- Datum: vehicle centre, x to the rear; heights from the lower edge of a removable ABS cover.
- The cover's 5 mm side wall has a light slot from x −496 to 464. Only a 6 mm high strand of wall is left below it, and this part must stiffen that strand. A 6 mm thick acrylic light diffuser is then cemented into the slot all round.
- The part must not rise above the slot's lower edge, 6 mm up.
- It also locates the cover on two fixed 10 mm pins at x −430 and 330, standing 19.8 mm inside the wall's inner face.
- The cover grows more than the steel deck under the pins: about 2.2 mm between the pins over 40 K, and about 2.4 mm across the vehicle, where the two sides' pins stand 834 mm apart.
- The cover is lifted off by hand for service.
- One each side, 240 a year.

A 6 × 5 mm strand nearly a metre long would bend whenever the cover is handled. A flat ABS strip cemented along it makes it a flat bar of 37 × 6 mm, about 400 times as stiff sideways, and the same material grows with the wall. Up and down the bar is only about 7 times as stiff as the strand; there the diffuser cemented into the slot ties it to the wall above. Until that cement has set, the cover must not be lifted by the strand.

The strip is profile-cut from 6 mm sheet, exactly the height of the strand, so it leaves the light slot free. It runs from x −520 to 490 and passes the slot's ends by 24 and 26 mm, which ties it into full wall. At 32 mm wide it leaves about 7 mm of material inside the pin slots.

The slots are 10.5 mm wide, so the pins hold the cover sideways within half a millimetre. They are 14 mm long in front and 20 behind, giving 4 and 10 mm of lengthwise play against 2.2 mm of growth. Across the vehicle the cover grows 1.2 mm a side against 0.25 mm of play, so in the heat the pins hold each lower edge in by about 1 mm. The 5 mm wall bends that far under a few newtons, and the cover still lifts off by hand. The strip has no handed features and serves the other side turned over.

CAD program (FreeCAD, mm):

```python
"""Hood rail. It is cemented to the hood at y = 0; its slots take the deck's pins and let the hood grow in the sun."""

import math

import FreeCAD as App
import Part
from FreeCAD import Vector

SHELL, DRAFT = 5, 1.1  # the shells' upright walls lean by the forming tool's draft
SEAL_T = 2
HOOD_Y = 442
HOOD_RAIL_X, HOOD_RAIL_W, HOOD_RAIL_T, HOOD_RAIL_SLOTS = (-520, 490), 32, 6, (14, 20)  # behind the strand under each light bar
GLUE = 0.1
PIN_D = 10
HOOD_PIN_X = (-430, 330)
HOOD_PIN_Y = 417
LEAN = math.tan(math.radians(DRAFT))


def slot(length, width, x, y):
    """Slot along x, centred on (x, y)."""
    r = width / 2
    x0, x1 = x - length / 2 + r, x + length / 2 - r
    return Part.Face(Part.Wire([
        Part.LineSegment(Vector(x0, y - r, 0), Vector(x1, y - r, 0)).toShape(),
        Part.Arc(Vector(x1, y - r, 0), Vector(x1 + r, y, 0), Vector(x1, y + r, 0)).toShape(),
        Part.LineSegment(Vector(x1, y + r, 0), Vector(x0, y + r, 0)).toShape(),
        Part.Arc(Vector(x0, y + r, 0), Vector(x0 - r, y, 0), Vector(x0, y - r, 0)).toShape(),
    ]))


HOOD_RAIL_Y = HOOD_Y - SHELL - (SEAL_T + HOOD_RAIL_T) * LEAN - GLUE / 2

hood_rail = Part.makeBox(HOOD_RAIL_X[1] - HOOD_RAIL_X[0], HOOD_RAIL_W, HOOD_RAIL_T,
                         Vector(HOOD_RAIL_X[0], -HOOD_RAIL_W, 0))
for x, length in zip(HOOD_PIN_X, HOOD_RAIL_SLOTS):
    profile = slot(length, PIN_D + 0.5, x, HOOD_PIN_Y - HOOD_RAIL_Y)
    hood_rail = hood_rail.cut(profile.extrude(Vector(0, 0, HOOD_RAIL_T)))

result = hood_rail
Part.show(result)
```
